The robot stands on four coil-over dampers. On each, a pair of identical rings holds the spring's upper end: the first bears the spring and sets the ride height, the second is tightened against it as a lock. That makes 960 rings a year.

- The damper tube is aluminium and has an M30 × 1.5 outside thread, 36 mm long. At least 15 mm of it must remain for adjustment with both rings on.
- The rings go on over the damper's eye, a cylinder 22 mm across and 16 mm wide that lies crosswise.
- The spring is 46 mm outside and 36 or 37 mm inside, and presses with up to 450 N.
- A chassis rail passes 29 mm from the damper's axis.
- Both rings are turned by hand tool with the damper in place, among road dirt and water.

First I check whether a closed ring goes on at all. The eye measures √(22² + 16²) = 27.2 mm across its corners, and an M30 × 1.5 thread has a bore of 28.4 mm. It passes, so the ring needs no split.

The outside is 48 mm: 1 mm beyond a centred spring all round, and 5 mm short of the rail. The ring is 10 mm high, 2 mm of it a collar for the spring. Two rings use 20 mm of the thread and leave 16 mm for setting, over the 15 mm asked for. Six turns of thread carry 450 N easily, so aluminium is enough. I turn the ring from 6061 bar and leave it bare, as aluminium doesn't rust in the wet. But the tube is aluminium too, and two such threads can gall and seize among dirt and water. So the thread is brushed clean and coated with metal-free anti-seize paste at assembly and before each setting.

Four radial holes, 4.2 mm across and 4 mm deep, take a pin spanner from whichever side is free. They leave 5 mm of metal to the thread. The outer edges have 0.5 mm chamfers.

A flat face alone doesn't centre the spring, which can then slip 3 mm sideways, or 3.5 mm with the wider one, until it rubs on the damper's thread. So the ring has a collar on the spring's side, 35 mm across and 2 mm high. It leaves the spring 0.5 mm of play a side, or 1 mm with the wider one, and keeps both 2.5 mm off the thread. The second ring goes on turned over, so that the two lock flat face to flat face.

The part in FreeCAD (millimetres):

```python
"""Spring seat. It sets the ride height; a second one, turned over, is jammed against it."""

import math
import FreeCAD as App
import Part
from FreeCAD import Vector


def rad(degrees):
    return math.radians(degrees)


def polar(r, degrees):
    return r * math.cos(rad(degrees)), r * math.sin(rad(degrees))


def ring_of(r, count, start=0):
    return [polar(r, start + 360 * k / count) for k in range(count)]


def section(profile):
    """(radius, height) round a turned piece's half section, with its chamfers."""
    points, corners = [], [Vector(p[0] / 2, p[1], 0) for p in profile]
    for k, p in enumerate(profile):
        here, ends = corners[k], (corners[k - 1], corners[(k + 1) % len(corners)])
        points += [here + (end - here).normalize() * p[2] for end in ends] if len(p) == 3 else [here]
    return [(p.x, p.y) for p in points]


def half_section(profile):
    points = [Vector(r, 0, z) for r, z in section(profile)]
    return Part.Face(Part.makePolygon(points + points[:1]))


def hole(d, depth, point, out):
    """A cutter for a hole of this depth from a point, open along out."""
    return Part.makeCylinder(d / 2, depth + 1, point - out * depth, out)


DAMPER_D = 30
SEAT_H = 8
SEAT_D = 48
SEAT_COLLAR_D = 35  # centres the spring, which bears on z = 0
SEAT_COLLAR_H = 2
SPRING_SEAT = [(DAMPER_D, -SEAT_COLLAR_H), (SEAT_COLLAR_D, -SEAT_COLLAR_H, 0.5), (SEAT_COLLAR_D, 0), (SEAT_D, 0, 0.5), (SEAT_D, SEAT_H, 0.5), (DAMPER_D, SEAT_H)]  # M30 x 1.5 right through

seat = half_section(SPRING_SEAT).revolve(Vector(0, 0, 0), Vector(0, 0, 1), 360)
for x, y in ring_of(SEAT_D / 2, 4):
    seat = seat.cut(hole(4.2, 4, Vector(x, y, SEAT_H / 2), Vector(x, y, 0).normalize()))  # for a pin spanner

result = seat
Part.show(result)
```
